A robot's main cable bundle loops round the shoulder. It has to be held fast on the turret before the loop and on the lower arm after it, with the same part.

1. The bundle is sleeved, soft and about 27 mm thick. It lies on a flat face along y, centred on x = 0.
2. Both faces offer M6 fixing points at (34, 0), (−34, 0), (34, −36) and (−34, 36) mm.
3. Each swing of the arm tugs the bundle lengthwise; allow 200 N.
4. It must not cut the sleeve, and must come off with a hand tool when the cables are changed.
5. Oil mist and dust.
6. Two per robot, so 2,000 a year.

A hat-shaped strap presses the bundle onto the face and comes off with its screws. I fold it from 2.66 mm S235: 2,000 a year is few for a press tool, and a laser-cut blank with four bends needs none.

Inside it is 30 mm wide and 24 high. At 27 mm, the bundle's own thickness, the strap would touch the bundle but not squeeze it. With friction of 0.3 at the roof and at the face, holding 200 N takes a squeeze of about 200 / (2 × 0.3) = 330 N. At 24 mm the screws press the bundle 3 mm flatter. It then spreads to about 29 mm, for which the 30 mm width has room. A 200 N pull on a real bundle must confirm the grip. The bends have a 3 mm inner radius, so no sharp fold presses into it. The hat's two cut ends do: they lie square across the sleeve, and each tug rubs it on them. Left sharp, they could cut it, so on the side toward the bundle they are rounded to a 1 mm radius before the blank is folded.

The tug acts about 12 mm above the face and tries to tip the strap along the bundle. The hat is only 26 mm long, so on its own it would rock on a short foot. Each foot therefore has a tab that runs 45 mm from the middle, one forward and one back, out to the second pair of fixing points. The holes are 7 mm, which leaves room for bending tolerance over four folds.

The model, in OpenSCAD:

```openscad
// Cable strap.

$fn = 96;
eps = 0.01;

THIN_SHEET = 2.66;
BEND_R = 3;
SLEEVE_R = 1;  // on the cut edges that press on the sleeve

// 3 lower than the bundle, which it squeezes
width = 30;
height = 24;
length = 26;

// from the inside of the clamp's leg; each foot of a strap has a tab with a second screw
CLAMP_FOOT = 28;
CLAMP_HOLE = 19;
STRAP_TAB = 36;

screw_d = 6.6;
leg = width / 2;
outer_r = BEND_R + THIN_SHEET;
half = CLAMP_FOOT - CLAMP_HOLE;

// Across the sheet: thickness along x, with the rounded edges at x = 0.
module sheet_section() {
    hull() {
        translate([SLEEVE_R, -length / 2])
            square([THIN_SHEET - SLEEVE_R, length]);
        for (side = [-1, 1])
            translate([SLEEVE_R, side * (length / 2 - SLEEVE_R)])
                circle(SLEEVE_R);
    }
}

// A flat run of sheet, from x = 0 back to x = -run, rounded underneath.
module flat_sheet(run) {
    rotate([0, -90, 0])
        linear_extrude(run)
            sheet_section();
}

// One side of the bent sheet, from the middle of the roof to the end of the foot.
module half_strap() {
    // roof
    translate([leg - BEND_R + eps, 0, height])
        flat_sheet(leg - BEND_R + 2 * eps);

    // bend from roof to leg
    translate([leg - BEND_R, 0, height - BEND_R])
        rotate([90, 0, 0])
            rotate_extrude(angle = 90)
                translate([BEND_R, 0])
                    sheet_section();

    // leg: from under the roof the round runs on down the legs
    translate([leg, 0, outer_r - eps])
        linear_extrude(height - BEND_R - outer_r + 2 * eps)
            sheet_section();

    // bend from leg to foot
    translate([leg + outer_r, 0, outer_r])
        rotate([90, 0, 0])
            rotate([0, 0, 180])
                rotate_extrude(angle = 90)
                    translate([outer_r, 0])
                        rotate(180)
                            sheet_section();

    // foot
    translate([leg + CLAMP_FOOT, 0, 0])
        flat_sheet(CLAMP_FOOT - outer_r + eps);
}

module tab() {
    translate([leg + CLAMP_HOLE, -(STRAP_TAB + half) / 2, 0])
        linear_extrude(THIN_SHEET)
            offset(r = 3)
                square([2 * half - 6, STRAP_TAB + half - 6], center = true);
}

module clamp_screws() {
    for (row = [0, -STRAP_TAB])
        translate([leg + CLAMP_HOLE, row, -eps])
            cylinder(r = screw_d / 2 + 0.2, h = THIN_SHEET + 2 * eps);
}

difference() {
    union() {
        for (turn = [0, 180])
            rotate([0, 0, turn]) {
                half_strap();
                tab();
            }
    }
    for (turn = [0, 180])
        rotate([0, 0, turn])
            clamp_screws();
}
```
